Design the first gear of a toy's drive, carried on the shaft of a small motor that runs at 8,000 rpm, gives 0.1 mN m and stalls at 0.4 mN m. Distances run from the motor's front face, in mm. The shaft is 1.0 across and 4.0 long; round its root stands a bearing boss 4.0 across and 0.7 high, inside a 4.06 hole in the case that ends 1.15 from the face. The mating wheel has 40 involute teeth, module 0.3, 20 degrees, profile shift -0.35, and is 12.54 across its tips. It is PA6, lies from 2.55 to 3.65 and turns at a centre distance of 7.5. The case leaves room up to 4.4. The stage must reduce 4:1 in greased, indoor use. Yearly quantity: 300,000.

A reduction of 4:1 against 40 teeth means 10 teeth here. At that number plain teeth would be undercut and weak. A profile shift of +0.35 reduces this, and since the wheel has -0.35, the centre distance stays at 7.5.

Acetal runs well against PA6 and keeps its size, which matters for a press fit. The bore is 0.97 on the 1.0 shaft. It runs right through, so the fit uses about 3 mm of shaft, and a lead-in helps the shaft enter.

The teeth are 2.2 wide for a wheel of 1.1, so the wheel stays fully in mesh despite its end play and the pinion's pressing depth. Between teeth and motor is a collar, 3.4 across and 1.0 long. It gives the injection gate a place away from the teeth, fits inside the case's hole and stays 0.25 off the motor's boss. At stall the tooth force is only 0.4 / 1.5 = 0.27 N.

The model, in CadQuery:

```python
"""Motor pinion. Collar and teeth meet at z = 0, which lies 1.95 from the motor's front face; z runs away from the motor."""

import math
import cadquery as cq

LEAD = 0.25  # lead-in of the bore
MODULE = 0.3
PINION_TEETH = 10
SHIFT = 0.35
BACKLASH = 0.04
PINION_TOOTH = (1.0, 1.4)
PINION_W = 2.2
COLLAR_D = 3.4
COLLAR_L = 1.0
PINION_PRESS = 0.03
MOTOR_SHAFT = (1.0, 4.0)


def lean(length, angle):
    return abs(length) * math.tan(math.radians(angle))


def polar(r, angle):
    return r * math.cos(math.radians(angle)), r * math.sin(math.radians(angle))


def teeth(count, shift, addendum, dedendum):
    """Involute spur teeth, 20 degrees, with one tooth on +x."""
    pressure, pitch = math.radians(20), MODULE * count / 2
    base, root, tip = pitch * math.cos(pressure), pitch + MODULE * (shift - dedendum), pitch + MODULE * (shift + addendum)
    involute = lambda a: math.tan(a) - a
    thick = MODULE * (math.pi / 2 + 2 * shift * math.tan(pressure)) - BACKLASH / 2
    half = lambda r: math.degrees(thick / 2 / pitch + involute(pressure) - involute(math.acos(min(base / r, 1))))
    foot = max(base, root)
    middle = (foot + tip) / 2
    outline = cq.Workplane("XY").moveTo(*polar(root, -half(foot)))
    for k in range(count):
        at = 360 * k / count
        if k > 0:
            outline = outline.lineTo(*polar(root, at - half(foot)))
        if root < foot:
            outline = outline.lineTo(*polar(foot, at - half(foot)))
        outline = (
            outline.threePointArc(polar(middle, at - half(middle)), polar(tip, at - half(tip)))
            .lineTo(*polar(tip, at + half(tip)))
            .threePointArc(polar(middle, at + half(middle)), polar(foot, at + half(foot)))
        )
        if root < foot:
            outline = outline.lineTo(*polar(root, at + half(foot)))
    return outline.close()


bore = MOTOR_SHAFT[0] - PINION_PRESS
collar = cq.Workplane("XY").circle(COLLAR_D / 2).extrude(-COLLAR_L)
hole = (
    cq.Workplane("XZ")
    .polyline([
        (0, -COLLAR_L),
        (bore / 2 + lean(LEAD, 30), -COLLAR_L),
        (bore / 2, LEAD - COLLAR_L),
        (bore / 2, PINION_W),
        (0, PINION_W),
    ])
    .close()
    .revolve(360, (0, 0, 0), (0, 1, 0))
)
pinion = teeth(PINION_TEETH, SHIFT, *PINION_TOOTH).extrude(PINION_W).union(collar).cut(hole)

result = pinion
```
